Several gears in a robot's drive sit on shaft ends and must not creep off. Each is pressed on against a shoulder and keyed. I need the part that goes between the gear and the screw in the shaft's end.

From the shaft's centre: shaft and gear bore are 20 mm in diameter. The gear's keyway is 6 mm wide and reaches out to 12.8 mm. The shaft ends flush with the gear's face or 0.5 mm below it and has an M6 thread; the screw's head is 10.5 mm across and 3.3 high. In the tightest place there are 32 mm across and 7 mm in front of the gear, head included.

Normal running pushes the gear onto its shoulder. Allow 0.2 kN the other way. The parts run in oil or grease. 4,000 a year.

The disc has to reach past the shaft onto the gear, and shut the keyway so that the key can't wander out. The keyway reaches out to 12.8 mm and is 6 mm wide, so its corners lie √(12.8² + 3²) = 13.15 mm from the centre, and the disc needs more than 26.3 mm across. A large standard M6 washer has only 18 mm and would fall inside the bore.

I make it 28 mm, which covers those corners by 0.85 mm, or by 0.55 mm if the disc sits 0.3 mm off centre in its hole's play, and still fits the 32 mm available. The hole is 6.6 mm for the M6 screw. Where the shaft stops 0.5 mm short, the whole clamping force goes into the gear's face.

At 3 mm thick, disc and head stand 6.3 mm out, inside the 7 mm. It bridges from the screw head to the gear, and what bends it most is the screw's own pull. The head presses at a mean radius of 4.3 mm and the gear's chamfered bore carries at 10.5 mm, a lever of 6.2 mm. Across its middle the disc has (28 − 6.6) × 3² / 6 = 32 mm³, so S235 begins to yield at 235 × 32 × π / 6.2 = 3.8 kN. The usual 10 Nm on an M6 screw gives about 8 kN and would dish the disc into the 0.5 mm gap. Tighten the screw to 3 Nm only, with thread locker: that gives 3 / (0.2 × 0.006) = 2,500 N, or 3.3 kN on oily threads, and is ample against 0.2 kN.

Plain S235 sheet, laser-cut and zinc-plated, is enough. It is flat, the same on both sides, and can't be fitted wrongly.

CAD program (CadQuery, mm):

```python
"""End washer."""

import cadquery as cq

CLEAR = {3: 3.4, 4: 4.5, 5: 5.5, 6: 6.6, 8: 9, 10: 11, 12: 13.5, 16: 17.5, 20: 22, 24: 25}


def make_ring(bore, outside, width):
    """A bearing ring, bush or washer."""
    return cq.Workplane("XY").circle(outside / 2).circle(bore / 2).extrude(width)


END_WASHER = (CLEAR[6], 28, 3)

result = make_ring(*END_WASHER)
```
